When an 8 mm axle, its leading end chamfered 0.5 mm, is pressed through two 608 bearings, the force must pass from one inner ring to the other and not through the balls. This piece sits between those rings (bore 8, shoulder 12.5 mm) and inside a spacer of 18 mm bore that holds the outer rings exactly 6 mm apart; it must stay in line by itself until the axle arrives, then turn with the axle and touch neither seals nor spacer. The bench press gives up to 1 kN, and a wheel drive for a home robot uses 3,000 of them a year.

The length matters most. It must equal the outer spacer's 6 mm, or the press would load the balls sideways. A sleeve turned from 6061-T6 bar can be faced to that length.

The end faces are 12 mm across, inside the ring's 12.5 mm shoulder, so they press on the inner ring alone. With an 8.2 mm bore each has 60 mm² of face, and 1 kN makes 17 MPa.

A plain tube of that size could drop 3 mm inside the spacer and block the axle. So the middle swells to 17.2 mm, which leaves 0.4 mm all round in the 18 mm bore and keeps the sleeve in line. It can still lie that 0.4 mm low, more than the 0.1 mm of play round the axle, but the axle's 0.5 mm chamfer enters the bore and lifts it. The belly stops 0.8 mm short of both ends to clear the seals. Once the axle is in, it centres the sleeve and the belly runs free.

CAD program (OpenSCAD, mm):

```openscad
// Axle sleeve.

$fn = 96;

// 608: bore, outside, width, inner ring's shoulder
WHEEL_BEARING = [8, 22, 7, 12.5];
WHEEL_SPACER = 6;
SLEEVE_PLAY = 0.2;  // of the sleeve between two inner rings, on its shaft

// A solid of revolution about z through [radius, z] corners.
module turned(outline) {
    rotate_extrude()
        polygon(outline);
}

bearing = WHEEL_BEARING;
length = WHEEL_SPACER;

bore = (bearing[0] + SLEEVE_PLAY) / 2;
end = bearing[3] / 2 - 0.25;
belly = bearing[1] / 2 - 2.4;

turned([
    [bore, 0],
    [end, 0],
    [end, 0.8],
    [belly, 0.8],
    [belly, length - 0.8],
    [end, length - 0.8],
    [end, length],
    [bore, length]
]);
```
